This part houses the steering motor of a rover's leg, between the reducer below and the brake above. Its upper end is z = 0, up is positive, and angles start at the outboard direction.

- Below: the leg's knuckle, a flat face at z = −40.5 in a round recess of 105. It has six M3 threads, 8 deep, on a 96 circle, first at 8°.
- The reducer's body, 90 in diameter, rises through that face to z = −32 and must centre the motor.
- Stator: 70 in diameter, from z = −22 to −12, bonded in. Its windings, 66 in diameter, reach 5 further at each end.
- Above: a brake ring of 104 with a spigot of 85.96 × 2. Twelve M3 screws on a 96 circle, first at 0°, enter 5.
- Torque to hold: 2 N m, from the brake.
- Motor heat must get out; the surroundings are dusty.
- Eight a year.

Reducer, stator and brake must share one axis, so this is a turned tube of 6061, which also leads the stator's heat outward. The outside is 104, as wide as the brake ring, and clears the recess by 0.5 mm all round.

From below, a 90 mm bore fits over the reducer's body for 8.5 mm and stops 0.5 mm above it, so the housing seats on the knuckle and not on the reducer. A 68 mm neck gives the windings 1 mm of room and forms the shoulder for the stator. The stator's bore is 70.05, which leaves a film for the adhesive. An 86 mm register takes the brake ring.

The six knuckle screws go in from above, through counterbores 27 mm deep. An M3 × 20 then reaches 6.5 mm into the knuckle. The brake ring covers them afterwards, and their 8° turn keeps them clear of its threads.

The part in FreeCAD (millimetres):

```python
"""Steering housing."""

import math
import FreeCAD as App
import Part
from FreeCAD import Vector

PIVOT_Z = 399
EDGE = 0.5  # lead-in chamfer
GLUE_GAP = 0.05
PITCH = {3: 0.5, 4: 0.7, 5: 0.8, 6: 1.0, 8: 1.25, 10: 1.5, 50: 1.5}
TAP_DRILL = {3: 2.5, 4: 3.3, 5: 4.2, 6: 5.0, 8: 6.8}
CLEAR = {3: 3.4, 4: 4.5, 5: 5.5, 6: 6.6, 8: 9.0}
COUNTERBORE = {3: 6.0, 4: 8.0, 5: 9.5, 6: 11.0, 8: 14.0}
DRUM_D, TIE_PCD, TIES = 104, 96, 12
RING_BORE = 86
REGISTER = 4
STATOR_D = 70
STACK_TOP = -12
SHORT_STACK = 10
WINDING_ROOM = 68
DRUM_Z = 357.5
UNIT_Z = -59.5
UNIT_BODY = 90
UNIT_DEPTH = 27.5
DRUM_SCREW_TURN = 8
DRUM_SINK = 27
BASE_TOP = -82


def polar(r, angle):
    return r * math.cos(math.radians(angle)), r * math.sin(math.radians(angle))


def circle(pcd, count, start=0):
    return [polar(pcd / 2, start + 360 * k / count) for k in range(count)]


def drill(shape, places, d, depth):
    """Holes from z = 0 down."""
    return shape.cut([Part.makeCylinder(d / 2, depth, Vector(x, y, -depth)) for x, y in places])


def tap(shape, places, size, depth):
    """Blind threads, drilled three pitches deeper."""
    shape = drill(shape, places, size, depth)
    return drill(shape, places, TAP_DRILL[size], depth + 3 * PITCH[size])


def counterbore(shape, places, size, sink, depth):
    shape = drill(shape, places, COUNTERBORE[size], sink)
    return drill(shape, places, CLEAR[size], depth)


def stepped(outside, inside, edge=EDGE):
    """Half section of a turned piece, with its edges broken. outside and inside run: z, diameter, z, diameter, ..., z."""
    def stairs(row):
        return [Vector(row[k] / 2, 0, row[k + side]) for k in range(1, len(row), 2) for side in (-1, 1)]

    corners = stairs(outside) + stairs(inside)[::-1]
    points = []
    for before, corner, after in zip(corners[-1:] + corners, corners, corners[1:] + corners[:1]):
        come, go = corner - before, after - corner
        outward = come.cross(go).y < 0
        if outward:
            size = edge if min(come.Length, go.Length) > 2.5 * edge else 0.2
            points += [corner - come * (size / come.Length), corner + go * (size / go.Length)]
        else:
            points.append(corner)
    return Part.Face(Part.makePolygon(points + points[:1]))


TIE_HOLES = circle(TIE_PCD, TIES)


def stator_seat(stack):
    """The inside of the housing, from the room of the windings to its upper end."""
    return WINDING_ROOM, STACK_TOP - stack, STATOR_D + GLUE_GAP, -REGISTER, RING_BORE, 0


DRUM_SCREWS = circle(TIE_PCD, TIES // 2, DRUM_SCREW_TURN)

low = PIVOT_Z + BASE_TOP - DRUM_Z
section = stepped((low, DRUM_D, 0), (low, UNIT_BODY, UNIT_Z + UNIT_DEPTH + 0.5, *stator_seat(SHORT_STACK)))
housing = section.revolve(Vector(0, 0, 0), Vector(0, 0, 1), 360)
housing = tap(housing, TIE_HOLES, 3, 7)
housing = counterbore(housing, DRUM_SCREWS, 3, DRUM_SINK, -low)

result = housing
Part.show(result)
```
